A robot arm turns on a round base. Between base and turning column, two conduits roll in a loop that must be guarded from chips and hands. The guard is parted on a plane through the axis. This part is the half that a fitter takes off.

- Datum: the base's axis and the ledge on which the guard stands. The ledge is 880 across.
- Above the ledge rises a spigot 865.6 across. It has M6 threads 9 up, at 10°, 90° and 170° from one end of the half turn.
- The column's rim, 750 across, turns 217 above the ledge.
- The conduits are 34 thick. Their centre lines run at up to 373 radius near the ledge and 361 radius at 170 up. Nothing may touch them.
- It must come off sideways with the column in place.
- Wood dust, splashes, an occasional knock.
- 100 a year.

The guard has to clear moving conduits inside and a turning rim above, and still slide out sideways. A cone does this: 870 across at the foot and 748 at the top, 212 high, which leaves 5 under the column. At the upper conduit about 6 remains.

It is spun from 2 mm DC01, which is soft enough for the purpose. At 100 a year a spinning former costs far less than a press tool. One whole cone is spun and slit into two halves, so their outlines match. Each half loses 1.5 at the seam.

The lowest 20 is an upright skirt. It fits round the spigot with 0.2 to spare on the radius and gives the three screws a square seat, through 6.6 holes. At the top a lip turns 12 inward. It stiffens the cut edge and makes the narrow gap under the column longer. Powder coating protects the sheet.

CAD program (CadQuery, mm):

```python
"""Shroud door, drawn upside down: its top is on z = 0 and its foot at z = 212.
SHROUD_Z, SHROUD_TOP and SHROUD_SCREW_Z are heights from the base's underside, which lies 110 below the ledge."""

import math
import cadquery as cq

CLEAR = {3: 3.4, 4: 4.5, 5: 5.5, 6: 6.6, 8: 9, 10: 11, 12: 13.5, 16: 17.5, 20: 22, 24: 26}

SHROUD_Z, SHROUD_TOP, SHROUD_D, SHROUD_TOP_D, SHROUD_HOLE, SHROUD_SKIRT, SHROUD_T = 110, 322, 870, 748, 724, 20, 2
SHROUD_SLIT = 3
SHROUD_ANGLES, SHROUD_SCREW_Z = (10, 90, 170), SHROUD_Z + 9


def figure(corners):
    """A sketch through corners (x, y) or (x, y, radius)."""
    points = [c[:2] for c in corners]
    sketch = cq.Sketch().polygon(points + points[:1])
    for corner in corners:
        if len(corner) > 2:
            nearest = cq.selectors.NearestToPointSelector((*corner[:2], 0))
            sketch = sketch.vertices(nearest).fillet(corner[2]).reset()
    return sketch


def shroud_line(inset):
    """The shroud's outside, or a line inside it; it is spun with its top on z = 0."""
    high, rim, top = SHROUD_TOP - SHROUD_Z, SHROUD_D / 2, SHROUD_TOP_D / 2
    slant = math.atan2(rim - top, high - SHROUD_SKIRT)
    return [
        (SHROUD_HOLE / 2, inset),
        (top - inset * math.tan(math.pi / 4 - slant / 2), inset, 8 - inset),
        (rim - inset, high - SHROUD_SKIRT + inset * math.tan(slant / 2), 12 - inset),
        (rim - inset, high),
    ]


def shroud_half(angles):
    shroud = (
        cq.Workplane("XZ")
        .placeSketch(figure(shroud_line(0) + shroud_line(SHROUD_T)[::-1]))
        .revolve(180, (0, 0, 0), (0, 1, 0))
    )
    slit = (
        cq.Workplane("XY")
        .box(2 * SHROUD_D, 1.5 * SHROUD_SLIT, SHROUD_TOP, centered=(True, False, False))
        .translate((0, -SHROUD_SLIT, 0))
    )
    shroud = shroud.cut(slit)
    screw = (
        cq.Workplane("YZ", origin=(0, 0, SHROUD_TOP - SHROUD_SCREW_Z))
        .circle(CLEAR[6] / 2)
        .extrude(SHROUD_D)
    )
    for angle in angles:
        shroud = shroud.cut(screw.rotate((0, 0, 0), (0, 0, 1), angle))
    return shroud


result = shroud_half(SHROUD_ANGLES)
```
